Background: the control board of a small servo lies in a recess of its aluminium case. Something must keep its back off the metal and stop it rattling in a helicopter.

- Board: 16.5 x 12.9 mm, corners of 1.5 mm radius. The recess is 16.8 x 13.2 mm.
- Gap between the board's back and the case's ledge: 0.7 mm. The ledge runs along both long sides and is 0.5 mm wide.
- The board must be pushed away from the ledge, onto fixed posts, with light pressure.
- Three 0.4 mm wires, 1.5 mm apart, lie over the back and turn down past one long edge on a 1.3 mm radius, through a notch in the board 5 mm wide and 1.35 mm deep, near the middle.
- It must stay on the board while that is being fitted.
- 20,000 a year; -20 to +60 C.

The piece has to insulate and to act as a spring, and foam does both. It is closed-cell and 1 mm thick, so the 0.7 mm gap squeezes it by 30%: enough to hold the board on its posts, and it still takes up small errors in the gap. An adhesive face keeps it on the board.

It has the board's full outline, 16.5 x 12.9 mm with the same corners. The ledge is narrow, and a smaller pad would miss it.

The notch for the wires is as wide as the board's, 5 mm, but reaches 2.45 mm in from the edge. The wires begin to bend down before they reach the board's notch, and the extra depth keeps the foam out of the bend. The notch's corners are rounded by 0.6 mm. The outline is flat and simple, so a steel-rule die cuts it in one stroke.

CAD program (FreeCAD, mm):

```python
"""Insulating pad."""

import FreeCAD as App
import Part
from FreeCAD import Vector
from math import copysign

OUT_X = 6  # middle of the notch, from the same zero as the recess's ends
EDGE = 0.15  # the notch's corners within this of the long edge are rounded
BOARD_PLAY = 0.15
PAD_T = 1  # the foam presses the board onto the bottom cover's posts
REBATE_X0, REBATE_X1, REBATE_WIDTH, REBATE_CORNER = -2.3, 14.5, 13.2, 1.5  # the pad lies against its ledge
BOARD_X = (REBATE_X0 + REBATE_X1) / 2
BOARD_L, BOARD_W = REBATE_X1 - REBATE_X0 - 2 * BOARD_PLAY, REBATE_WIDTH - 2 * BOARD_PLAY
WAY_L = 5
WAY_R = 0.6
PAD_WAY_Y = 4
thickness = PAD_T
way_y = PAD_WAY_Y


def upright_edges(shape):
    return [e for e in shape.Edges if e.BoundBox.ZLength > thickness / 2]


def rounded_plate(length, width, radius, x, y):
    """Plate centred on x, y with its upright edges rounded."""
    box = Part.makeBox(length, width, thickness, Vector(x - length / 2, y - width / 2, 0))
    return box.makeFillet(radius, upright_edges(box))


plate = rounded_plate(BOARD_L, BOARD_W, REBATE_CORNER, 0, 0)
notch = rounded_plate(WAY_L, BOARD_W, WAY_R, OUT_X - BOARD_X, way_y + copysign(BOARD_W / 2, way_y))
pad = plate.cut(notch)
mouth = [
    e for e in upright_edges(pad)
    if abs(e.CenterOfMass.x) < WAY_L and abs(e.CenterOfMass.y) > BOARD_W / 2 - EDGE
]

result = pad.makeFillet(WAY_R, mouth)
Part.show(result)
```
